- Takes the torque from the last planetary stage of a nutrunner spindle to a drive sleeve: 35 N m at peak, 500 rpm.
- Datum: the gear-side face of a 6001 ball bearing (12 x 28 x 8).
- Below the datum: needle bearing for a 12 mm journal, running directly on the shaft, from 57.5 to 67.5 mm. Sleeve with a 10.05 mm hexagon socket from 103 to 122 mm, and a 2.5 mm retaining pin across it at 117 mm.
- Above: three planets, 15 mm wide with a 0.5 mm washer on each side, on 4 m6 pins at 10.5 mm radius. The ring gear round them is 32.3 mm inside its teeth.
- A sun gear, 9.9 mm across, enters from above; its 3.95 mm pilot ends 0.2 mm above the datum.
- The next stage starts at 34 mm.
- Greased and enclosed; ten a year.

Each planet pin carries 35 / (3 x 0.0105) = 1110 N. Held at one end only, a 4 mm pin would see about 1430 MPa, so the shaft ends in a cage with a cheek on both sides of the planets. Cage and shaft are one piece, with no joint to slip.

The cage is 31.5 mm across, clear of the ring gear by 0.4 mm. Three milled windows, 16.2 mm high, take planet and washers with 0.2 mm of end float. An 11 mm bore admits the sun, and a 4 mm hole guides its pilot.

Needles run directly on the journal, so I use 16MnCr5, case-hardened all over. Journals and pin holes are ground afterwards: 11.98 mm for the needles, 12.01 mm for the ball bearing, which a circlip holds.

The lower end is a milled hexagon, 9.9 mm across flats. It is the weakest section, at 35,000 / 182 = 190 MPa. Its cross hole is 3 mm, so the 2.5 mm pin only retains the sleeve.

CAD program (FreeCAD, mm):

```python
"""Output shaft. In one with the cage of the output stage; its hexagon carries the tightening torque.

z runs up from the shaft's lower end, and the brief's datum lies at z = 122.
STAGE_Z, OUTPUT_Z and CROSS_PIN_Z count from a plane 44 below that datum.
"""

import math
import FreeCAD as App
import Part
from FreeCAD import Vector

UP, DOWN, BACK = Vector(0, 0, 1), Vector(0, 0, -1), Vector(0, 1, 0)


def circle(radius, count, z, first=0):
    turns = (math.radians(first + 360 * k / count) for k in range(count))
    return [Vector(radius * math.cos(a), radius * math.sin(a), z) for a in turns]


GEAR_MODULE = 0.7
SUN_TEETH = 12
PLANET_TEETH = 18
PLANET_R = GEAR_MODULE * (SUN_TEETH + PLANET_TEETH) / 2
PLANET_PIN = 4
WASHER_T = 0.5
END_FLOAT = 0.2
STAGE_Z = (49, 82.2)
PLANET_W = (15, 8)
CHEEKS = ((4.5, 3), (4, 3))
WINDOW_H = [width + 2 * WASHER_T + END_FLOAT for width in PLANET_W]
CAGE_H = [window + sum(cheeks) for window, cheeks in zip(WINDOW_H, CHEEKS)]
CAGE_D, CAGE_BORE, CAGE_WINDOW, CAGE_CORNER, CAGE_CORE = 31.5, 11, 18, 3, 2
PILOT_L = 5
OUTPUT_SEAT = 12.01
OUTPUT_JOURNAL = 11.98
PIN_SEAT = 3.99
OUTPUT_Z = -78
CROSS_PIN_Z = -73
HEX_SHAFT = 9.9
HEX_L = 19
CROSS_PIN = 2.5
OUTPUT_SHAFT = dict(outside=[(11.2, HEX_L), (OUTPUT_JOURNAL, 93.9), (11.5, 1.1), (OUTPUT_SEAT, 8), (13.6, 0.5), (CAGE_D, CAGE_H[0])], edge=0.3)


def prism(corners, length):
    """An outline extruded upwards."""
    return Part.Face(Part.makePolygon(corners + corners[:1])).extrude(UP * length)


def drill(shape, points, way, d, depth):
    return shape.cut([Part.makeCylinder(d / 2, depth, point, way) for point in points])


def flank(steps, edge):
    """(radius, z) along the outside of a turned piece, with both ends chamfered."""
    line, z = [], 0
    for d, length in steps:
        line += [(d / 2, z), (d / 2, z + length)]
        z += length
    (r0, z0), (r1, z1) = line[0], line[-1]
    return [(r0 - edge, z0), (r0, z0 + edge), *line[1:-1], (r1, z1 - edge), (r1 - edge, z1)]


def turn(outside, edge=0.5):
    skin = flank(outside, edge)
    corners = [Vector(r, 0, z) for r, z in [(0, 0)] + skin + [(0, skin[-1][1])]]
    return Part.Face(Part.makePolygon(corners + corners[:1])).revolve(Vector(0, 0, 0), UP, 360)


def length_of(turned):
    return sum(step[-1] for step in turned["outside"])


def flats(shape, corners, length):
    """Cuts a round down to an outline over length from its lower end."""
    waste = Part.makeCylinder(30, length).cut(prism(corners, length))
    return shape.cut(waste)


def cage_window(stage, top):
    """A planet's room between the cheeks of a cage that ends at top."""
    floor = top - CHEEKS[stage][1] - WINDOW_H[stage]
    room = Part.makeBox(CAGE_D / 2, CAGE_WINDOW, WINDOW_H[stage], Vector(CAGE_CORE, -CAGE_WINDOW / 2, floor))
    return room.makeFillet(CAGE_CORNER, [e for e in room.Edges if e.BoundBox.XLength > 1])


def planet_cage(shape, stage, top):
    """Three posts join two cheeks, which hold each pin at both ends and set the planets' end float."""
    shape = drill(shape, [Vector(0, 0, top)], DOWN, CAGE_BORE, CHEEKS[stage][1] + WINDOW_H[stage])
    window = cage_window(stage, top)
    for angle in (0, 120, 240):
        shape = shape.cut(window.rotated(Vector(0, 0, 0), UP, angle)).removeSplitter()
    return drill(shape, circle(PLANET_R, 3, top), DOWN, PIN_SEAT, CAGE_H[stage])


shaft = turn(**OUTPUT_SHAFT)
shaft = planet_cage(shaft, 0, length_of(OUTPUT_SHAFT))
shaft = drill(shaft, [Vector(0, 0, STAGE_Z[0] - OUTPUT_Z)], DOWN, PLANET_PIN, PILOT_L + 1)
shaft = flats(shaft, circle(HEX_SHAFT / math.sqrt(3), 6, 0), HEX_L)
shaft = drill(shaft, [Vector(0, -6, CROSS_PIN_Z - OUTPUT_Z)], BACK, CROSS_PIN + 0.5, 12)  # the pin only keeps the sleeve on

result = shaft.removeSplitter()
Part.show(result)
```
